- Sheds rain from a hood on the house wall onto a sloping roof.
- Datum: the middle of the mouth of a groove under the hood, which faces downhill. The mouth is 5 mm wide between lips 1.5 mm thick; inside, the groove is 9 mm wide and its bottom is 5 mm behind the mouth.
- Six cover strips, 60 mm wide and 1,000 mm apart, start just below the mouth. Their tops lie 9.5 mm lower than the datum and run parallel to "downhill".
- The first screw heads on the strips begin 82 mm downhill.
- Between the strips, separate sealing lips hang from this part. They need 25 mm of flat underside next to its lower edge.
- Wind lift 0.5 kN/m²; sun, frost and driven rain.
- The roof is 5,060 mm wide. Fitters press the part in from a ladder, a bay at a time.
- 2,000 a year.

No joint should sit above a bay, so this is one length of 5,060 mm. It has to bend over the fitters' heads and press on strips that are never quite level. Extruded EPDM does both and stands the weather.

The foot is a 5 mm neck with a barb 6.6 mm wide, tapered so that it pushes in by hand and catches behind the groove's lips. An 11 mm back covers the mouth.

From there the flap drops to a knee 14 mm out, then runs flat to 66 mm, short of the screw heads. The flat part is 2 mm thick. It is shaped 0.5 mm lower than the strips' tops, so it presses on them, and its 52 mm of straight underside leaves ample room for the lips.

The flap's own spring is too little to hold its edge down. The wind lifts each millimetre of its length with 0.0005 N/mm² × 52 mm = 0.026 N; the flat part weighs 0.0012 N and its spring adds less than 0.0001 N, so a bare flap peels up and lets driven rain in.

So an aluminium angle of 20 × 20 × 3 mm clamps the lower edge from above, over the whole 5,060 mm. It comes in five lengths that meet over the middles of the strips, so that fitters can fix it from the ladder a bay at a time. One leg lies on the flap; the other stands at the flap's edge, with 6 mm drain holes every 100 mm along its foot. Leaves can block these holes, so they are cleared when the gutter is cleaned. At each end of a length a 4.2 × 13 mm tapping screw, 56 mm downhill of the datum and 12 mm from the strip's middle on the bay's side, goes through angle and flap into the strip. It ends 13 − 3 − 2 = 8 mm below the strip's top, 3 mm above the roof sheet; a 16 mm screw would touch the sheet. The flap has ten 5 mm holes for these screws.

Two screws easily hold the wind's 0.026 N/mm × 1,000 mm = 26 N on a bay. Over the 976 mm between them the angle, with 2,670 mm⁴ when it is free to bend sideways too, bows up by at most 5 × 0.026 × 976⁴ / (384 × 70,000 × 2,670) = 1.6 mm, so the edge can't peel up. But the lips reach 11.5 mm down and the roof sheet lies 11 mm below the strips' tops, so this bow could part them from the sheet by 1.6 − 0.5 = 1.1 mm. Lips 13 mm deep stay squeezed by 13 − 11 − 1.6 = 0.4 mm. How the flap and its lips behave in a storm with the angle on is still to be tested.

The angle, and a 3.2 mm hole in the strip for each screw, are asked of the strips' designer, and the deeper lips of the lips' designer. The model below is the seal alone, with its holes.

The part in CadQuery (millimetres):

```python
"""Wall seal."""

import cadquery as cq

BAYS = 5
PITCH = 1000
RAFTER_W = 60
WIDTH = BAYS * PITCH + RAFTER_W
COVER_TOP = 123
HOOD_TOP = 138.5
GROOVE_W = 12
GROOVE_T = 1.5
NECK = 5
GASKET_W = 11
GASKET_BACK = 2
FOOT_BARB = 0.8
KNEE = 14
FLAP = 66
FLAP_T, FLAP_PRESS = 2, 0.5
# Screws of the angle that clamps the flap: downhill of the datum, and from the strips' middles
CLAMP_AT, CLAMP_IN, CLAMP_HOLE = 56, 12, 5


def gasket_foot():
    """Barbed foot below the groove's mouth at y = 0, and the gasket's back above it."""
    return (
        cq.Workplane("XY")
        .polyline([
            (-1.5, -GROOVE_T - 3),
            (1.5, -GROOVE_T - 3),
            (NECK / 2 + FOOT_BARB, -GROOVE_T),
            (NECK / 2, -GROOVE_T),
            (NECK / 2, 0),
            (GASKET_W / 2, 0),
            (GASKET_W / 2, GASKET_BACK),
            (-GASKET_W / 2, GASKET_BACK),
            (-GASKET_W / 2, 0),
            (-NECK / 2, 0),
            (-NECK / 2, -GROOVE_T),
            (-NECK / 2 - FOOT_BARB, -GROOVE_T),
        ])
        .close()
        .extrude(WIDTH / 2, both=True)
    )


SEAL_HEIGHT = HOOD_TOP - GROOVE_W / 2


def wall_seal():
    """The flap presses on the covers; its lips close the bays between them."""
    lie = COVER_TOP - SEAL_HEIGHT - FLAP_PRESS
    flap = (
        cq.Workplane("XY")
        .polyline([
            (GASKET_BACK, 0),
            (KNEE, lie),
            (FLAP, lie),
            (FLAP, lie + FLAP_T),
            (KNEE + 1, lie + FLAP_T),
            (GASKET_BACK, 3),
        ])
        .close()
        .extrude(WIDTH / 2, both=True)
    )
    holes = (
        cq.Workplane("XZ", origin=(CLAMP_AT, lie + FLAP_T + 1, 0))
        .pushPoints([
            (0, (i - (BAYS - 1) / 2) * PITCH + way * (PITCH / 2 - CLAMP_IN))
            for i in range(BAYS) for way in (-1, 1)
        ])
        .circle(CLAMP_HOLE / 2)
        .extrude(FLAP_T + 2)
    )
    return gasket_foot().rotate((0, 0, 0), (0, 0, 1), -90).union(flap).cut(holes)


result = wall_seal()
```
